Users load sample tubes in an open bay at the front right corner of a bench analyser. This part lines the bay's side and back and finishes the cabinet's edges on both sides of it. In mm, x runs right from the steel side wall, y forward from the steel back wall, z up from the chassis floor.

- Side wall: M4 threads at y 148, z 10 and 243.
- Back wall: only a steel flange from x 128 to 150, with M4 threads at x 137, z 10 and 243. Left of it the bay is open to the electrics.
- Front panel: edge at x -22, outer face at y 191, from z 10.5 up, lower corner radius 10.
- Right panel: outer face at x 223, front edge at y -20.5.
- Deck rim above: z 255.5.
- The base is notched under both front ends, down to z -5.
- A lifter column comes within 4.2 of the side wall and 3.8 of the back wall.
- Spilt sample, bleach and ethanol mustn't reach the electrics behind.
- 400 a year; no hard tools for parts over 250 mm.

One piece runs from the front panel, round the bay, to the right panel, so liquid finds no vertical seam. At 264 x 212.5 x 260 mm it is too long for a hard tool. It is cut flat from PC-ABS sheet and bent hot over a form.

The sheet is 3 mm thick, which leaves 0.8 mm to the lifter column at the back. The inner corner has a 6 mm radius that a cloth can follow. Each front end is a pillar with a 16 mm bevel at 45° and 8 mm radii, standing 2 mm proud of the panel beside it.

The lower edge stops 0.5 mm above the chassis floor. Only the pillars run on down into the notches of the base, and the left one has a short tongue under the front panel. The top ends 0.5 mm below the deck rim. Four 4.5 mm holes meet the threads in the steel walls, which carry the liner.

Left open, the 0.5 mm gap under the lower edge would let liquid that runs down the liner creep onto the floor behind, to the electrics. It is therefore filled from pillar to pillar with neutral-cure silicone, of an alkoxy grade that is safe on polycarbonate blends. A bead is laid on the floor and the liner comes down into it, since paste is hard to press 3 mm deep into so thin a gap. The 1 to 3 mm between the floor's edge and each pillar is filled too. The silicone is wiped flush with the liner's face before the lifter goes in, as the column leaves no room for a fillet. To take the liner out, the seal must first be cut.

The part in OpenSCAD (millimetres):

```openscad
// Bay liner.
// Origin on the bench under the cabinet's middle; x runs right, y back, z up.
// The brief's datum lies at [65, -12, 17], and its y runs forward.

$fn = 96;
eps = 0.01;

// Rotations that turn +z out of a hole
RIGHT = [0, 90, 0];
FRONT = [90, 0, 0];
CLEAR_4 = 4.5;

SIDE = 290;
FACE = 205;
WALL = 3;
GAP = 0.5;
STEP = 16;
STEP_R = 8;
BAY_X = 68;
BAY_Y = -15;
FOOT_H = 12;
BASE_TOP = 27;
PILLAR_TOP = 272;
HEIGHT = 402;
PANEL_R = 10;
FRONT_END = 43;
RIGHT_START = 8;
PLINTH_X = 26;
SHEET = 2;
FLOOR_Z = FOOT_H + WALL;
FLOOR_TOP = FLOOR_Z + SHEET;
WALL_X = 215;
FLANGE_X = WALL_X - 13;
LINER_SCREWS = [
    [RIGHT, [BAY_X, -160, 27]],
    [RIGHT, [BAY_X, -160, 260]],
    [FRONT, [FLANGE_X, BAY_Y, 27]],
    [FRONT, [FLANGE_X, BAY_Y, 260]]
];

module drill(places, d, depth) {
    for (place = places)
        translate(place[1])
            rotate(place[0])
                translate([0, 0, -depth - eps])
                    cylinder(d = d, h = depth + 2 * eps);
}

module block(x0, x1, y0, y1, z0, z1) {
    translate([x0, y0, z0])
        cube([x1 - x0, y1 - y0, z1 - z0]);
}

module oblong(x0, x1, y0, y1, r) {
    translate([x0, y0])
        offset(r = r)
            offset(delta = -r)
                square([x1 - x0, y1 - y0]);
}

function xy(p) = [p[0], p[1]];
function heading(a, b) = atan2(b[1] - a[1], b[0] - a[0]);
function left(h) = [-sin(h), cos(h)];

// The arc at corner b between a and c, moved t to the left.
function bend(a, b, c, t) =
    let (
        r = b[2],
        h = heading(a, b),
        turn = heading(b, c) - h,
        s = sign(turn),
        start = xy(b) - r * tan(abs(turn) / 2) * [cos(h), sin(h)],
        centre = start + s * r * left(h),
        n = ceil($fn * abs(turn) / 360)
    )
    [for (i = [0 : n]) centre + (t - s * r) * left(h + turn * i / n)];

// The rounded line through the corners, moved t to the left.
function bent_line(corners, t) =
    let (n = len(corners))
    concat(
        [xy(corners[0]) + t * left(heading(corners[0], corners[1]))],
        [for (i = [1 : n - 2])
            each bend(corners[i - 1], corners[i], corners[i + 1], t)],
        [xy(corners[n - 1]) + t * left(heading(corners[n - 2], corners[n - 1]))]
    );

// The section of a bent sheet: one face runs through the corners, the other lies t to the left of it.
module strip(t, corners) {
    inner = bent_line(corners, t);
    polygon(concat(
        bent_line(corners, 0),
        [for (i = [len(inner) - 1 : -1 : 0]) inner[i]]
    ));
}

module liner() {
    difference() {
        translate([0, 0, FOOT_H])
            linear_extrude(PILLAR_TOP - FOOT_H)
                strip(WALL, [
                    [PLINTH_X, -FACE],
                    [BAY_X - STEP, -FACE, STEP_R],
                    [BAY_X, STEP - FACE, STEP_R],
                    [BAY_X, BAY_Y, 6],
                    [SIDE - STEP, BAY_Y, STEP_R],
                    [SIDE, BAY_Y + STEP, STEP_R],
                    [SIDE, RIGHT_START - GAP]
                ]);
        rotate([90, 0, 0])
            linear_extrude(SIDE)
                oblong(0, FRONT_END + GAP, BASE_TOP, HEIGHT, PANEL_R + GAP);
        // the walls stand over the chassis floor; silicone fills the gap
        block(0, SIDE - STEP - 5, STEP - FACE + 4.5, 0, 0, FLOOR_TOP + GAP);
        drill(LINER_SCREWS, CLEAR_4, WALL);
    }
}

liner();
```
